A drone's battery slides in through its rear wall, and this door shuts behind it. Frame in mm: x across, y out of the wall, z up along it, from the belly's rear edge. The wall leans out 3 degrees toward its top.

- Opening: x ±20.5, z 1.5 to 39, in a 1.5 wall.
- Hinge: 2 mm steel pin at y -4, z -3.2, between lugs whose inner faces are at x ±7.3. It opens at least 120 degrees, then stops on the belly.
- The pack's end is upright, 14.7 inside the wall at z 13.5. Two foam pads, 10 x 16 and 6 thick, centred at x ±12, z 13.5, press on it, squeezed by a quarter.
- The pack's leads pass between the pads and bulge 5.5 out of the wall plane.
- The pack pushes with 17 N in a hard landing.
- One hand opens it, without tools. 30,000 a year, outdoors.

Leads that bulge 5.5 mm make the door a shallow cup: 8 mm deep, with a 1.5 mm wall. At 45 x 39.3 mm it overlaps the opening by 2 mm at each side. It is moulded in ABS, which is springy enough to carry its own latches.

Each latch is a hairpin 11 mm wide with 1.4 mm legs, its bend 9 mm inside the bay. A barb hooks 0.8 mm behind the jamb. The pads press about halfway between hinge and latches, so in a hard landing each barb holds 17 x 16.7/32.2/2 = 4.4 N, about 0.5 MPa on its face. This load acts 6.3 mm beside the middle of the hairpin's fixed leg and bends it: 4.4 x 6.3/(11 x 1.4²/6) = 7.7 MPa, far below the 40 MPa or so at which ABS yields. A push from the pack turns the barbs further behind the jambs. Pinching the two ribbed ends frees them and gives the grip to pull. An 18 degree ramp lets the door snap shut.

Two hollow blocks reach 10.2 mm inward and carry the pads. Their faces lean 3 degrees, to lie square on the pack, and 4.5 mm is left for 6 mm of foam. The leads pass between them. The knuckle is 14 mm wide, and its heel meets the belly at 130 degrees.

CAD program (CadQuery, mm):

```python
"""Battery door."""

import math
import cadquery as cq

SLIGHT_DRAFT = 0.6
SHUT_OFF = 3
CORNER_R, ROOT_R = 0.8, 0.5  # inside corners between walls, and the roots of bosses and ribs
WALL = 1.5
BELLY_DRAFT = 3
BAY_W = 41
DOOR_PAD = (10, 16)
PAD_Z = 13.5
DOOR_W, DOOR_H, DOOR_DEPTH, DOOR_SWING = 45, 39.3, 8, 130
DOOR_AXIS = (-4, -3.2)
DOOR_PIN_D = 2
KNUCKLE_W = 14
KNUCKLE_R = 2.6
KNUCKLE_BACK = 4.5
DOOR_STOP_X, DOOR_STOP_REACH = 12, 10.2  # the leads lie between the two stops
LATCH_Z, LATCH_W, LATCH_T, LATCH_GAP, LATCH_REACH = 29, 11, 1.4, 3.6, 9  # a hairpin spring at each side: its bend is LATCH_REACH inside the bay
LATCH_BARB = 0.8
LATCH_RAMP = 18


def tan(degrees):
    return math.tan(math.radians(degrees))


def turned(point, degrees):
    c, s = math.cos(math.radians(degrees)), math.sin(math.radians(degrees))
    return (point[0] * c - point[1] * s, point[0] * s + point[1] * c)


def both_sides(half):
    """An outline that is symmetric about x = 0, from its right half."""
    return [*half, *[(-x, y) for x, y in reversed(half)]]


# The door's frame: y out of the rear wall, z up along it
DOOR_HEEL = tuple(a + b for a, b in zip(DOOR_AXIS, turned((-3.6, -turned(DOOR_AXIS, -BELLY_DRAFT)[1]), DOOR_SWING + BELLY_DRAFT)))  # meets the belly when open
DOOR_GAP, DOOR_FOOT = 0.2, 1
LATCH_X = BAY_W / 2 - DOOR_GAP  # the outer face of each latch
LATCH_AXIS, LATCH_ROOT = LATCH_X - LATCH_T - LATCH_GAP / 2, LATCH_X - LATCH_T - LATCH_GAP  # the centre of its bend, and the face of its fixed leg


def door_body(inset):
    return (
        cq.Workplane("ZX", origin=(0, DOOR_GAP, DOOR_FOOT + DOOR_H / 2))
        .rect(DOOR_H - 2 * inset, DOOR_W - 2 * inset)
        .extrude(DOOR_DEPTH - inset - DOOR_GAP, taper=3)
        .edges("not (<Y or >Y)")
        .fillet(4 - inset)
        .faces(">Y")
        .edges()
        .fillet(2.2 - inset)
    )


def door_knuckle():
    """The knuckle, which reaches under the belly, from its side view."""
    (y, z), r = DOOR_AXIS, KNUCKLE_R
    points = [
        (y - r, z + 0.4 * r),
        (y - 0.4 * r, z + r),
        (DOOR_GAP, z + r + 0.2),
        (DOOR_GAP, DOOR_FOOT + 1),
        (KNUCKLE_BACK, DOOR_FOOT + 1),
        (KNUCKLE_BACK, z + 1),
        (y + 0.8 * r, z - r),
        DOOR_HEEL,
        (y - r, z - 0.5 * r),
    ]
    return cq.Workplane("YZ", origin=(-KNUCKLE_W / 2, 0, 0)).polyline(points).close().extrude(KNUCKLE_W)


def latch_gap():
    """The room between the legs of the right latch."""
    spread = LATCH_GAP / 2 - (DOOR_DEPTH + LATCH_REACH) * tan(SLIGHT_DRAFT)
    legs = [
        (LATCH_AXIS - spread, -LATCH_REACH),
        (LATCH_ROOT, DOOR_DEPTH),
        (LATCH_X - LATCH_T, DOOR_DEPTH),
        (LATCH_AXIS + spread, -LATCH_REACH),
    ]
    return (
        cq.Workplane("XY")
        .polyline(legs)
        .threePointArc((LATCH_AXIS, -LATCH_REACH - spread), legs[0])
        .close()
        .extrude(2 * LATCH_Z)
    )


def latch_edges():
    """The room between the right latch's upper and lower edge. Inside the bay they lean, as cavity and core meet along them."""
    sides = both_sides([
        (LATCH_W / 2 - abs(y - DOOR_GAP) * tan(lean), y)
        for y, lean in ((-2 * LATCH_REACH, SHUT_OFF), (DOOR_GAP, 0), (2 * DOOR_DEPTH, SLIGHT_DRAFT))
    ])
    return cq.Workplane("YZ").polyline([(y, LATCH_Z + z) for z, y in sides]).close().extrude(DOOR_W)


def door_latch():
    """The right latch. A pull on the door turns its barb further behind the jamb; a pinch on its ribbed end frees it."""
    catch, barb, bend = -WALL - 0.15, BAY_W / 2 + LATCH_BARB, LATCH_GAP / 2 + LATCH_T - 0.2
    legs = [
        (LATCH_AXIS - bend, -LATCH_REACH),
        (LATCH_ROOT - LATCH_T, DOOR_DEPTH),
        (LATCH_X + 1, DOOR_DEPTH),
        (LATCH_X + 1, 1.6),
        (LATCH_X, 1.6),
        (LATCH_X, catch),
        (barb, catch),
        (barb, catch - 0.6),
        (LATCH_X - 0.1, catch - 0.6 - (barb - LATCH_X + 0.1) / tan(LATCH_RAMP)),
        (LATCH_AXIS + bend, -LATCH_REACH),
    ]
    ribs = cq.Workplane("XY", origin=(LATCH_X + 1, 4.8, 0)).rarray(1, 2.2, 1, 3).circle(0.6).extrude(2 * LATCH_Z)
    return (
        cq.Workplane("XY")
        .polyline(legs)
        .threePointArc((LATCH_AXIS, -LATCH_REACH - bend), legs[0])
        .close()
        .extrude(2 * LATCH_Z)
        .union(ribs)
        .cut(latch_gap())
        .intersect(latch_edges())
    )


def latch_notch():
    """The gap in the door's right edge in which its latch moves."""
    depth = DOOR_DEPTH + 1 - DOOR_GAP
    spread = 2 * depth * tan(SHUT_OFF)
    x0 = LATCH_ROOT - 0.05
    return (
        cq.Workplane("XZ", origin=((x0 + DOOR_W) / 2, DOOR_DEPTH + 1, LATCH_Z))
        .rect(DOOR_W - x0 + spread, LATCH_W + 2.2 + spread)
        .extrude(depth, taper=SHUT_OFF)
    )


def door_stop(inset):
    """The right one of the blocks that carry a foam pad each, from the door's face into the bay."""
    length, width = (size + 0.8 - 2 * inset for size in DOOR_PAD)
    # the pad's seat is square to the pack
    above_seat = (
        cq.Workplane("XZ", origin=(DOOR_STOP_X, -DOOR_STOP_REACH, PAD_Z))
        .transformed(rotate=(BELLY_DRAFT, 0, 0))
        .workplane(offset=-inset)
        .rect(DOOR_W, DOOR_W)
        .extrude(DOOR_DEPTH)
    )
    stop = (
        cq.Workplane("XZ", origin=(DOOR_STOP_X, DOOR_DEPTH, PAD_Z))
        .rect(length, width)
        .extrude(DOOR_DEPTH + DOOR_STOP_REACH + 1, taper=SLIGHT_DRAFT)
        .edges("not (<Y or >Y)")
        .fillet(2 - inset)
        .cut(above_seat)
    )
    if inset:
        stop = stop.faces("<Y").edges().fillet(ROOT_R)
    return stop


FLOOR_Y = DOOR_DEPTH - WALL  # the inner face of the door's panel

door = (
    door_body(0)
    .union(door_knuckle())
    .edges(cq.selectors.NearestToPointSelector((0, KNUCKLE_BACK, DOOR_FOOT)))
    .fillet(CORNER_R)
    .cut(door_body(WALL))
)

# Stops, hollow from outside
stop_x, stop_z = DOOR_STOP_X + DOOR_PAD[0] / 2 + 1, DOOR_PAD[1] / 2 + 1
door = (
    door.union(door_stop(0).mirror("YZ", union=True))
    .edges(cq.selectors.BoxSelector(
        (-stop_x, FLOOR_Y - 0.01, PAD_Z - stop_z), (stop_x, FLOOR_Y + 0.01, PAD_Z + stop_z)
    ))
    .fillet(CORNER_R)
    .cut(door_stop(LATCH_T).mirror("YZ", union=True))
)

# Latches, with a fillet along the root of each fixed leg
door = (
    door.cut(latch_notch())
    .cut(latch_notch().mirror("YZ"))
    .union(door_latch())
    .union(door_latch().mirror("YZ"))
    .edges(cq.selectors.BoxSelector(
        (-LATCH_ROOT + 0.8, FLOOR_Y - 0.01, LATCH_Z - 1), (LATCH_ROOT - 0.8, FLOOR_Y + 0.01, LATCH_Z + 1)
    ))
    .fillet(CORNER_R)
)

# Hinge pin
pin = cq.Workplane("YZ", origin=(-DOOR_W / 2, *DOOR_AXIS)).circle(DOOR_PIN_D / 2 + 0.1).extrude(DOOR_W)
result = door.cut(pin)
```
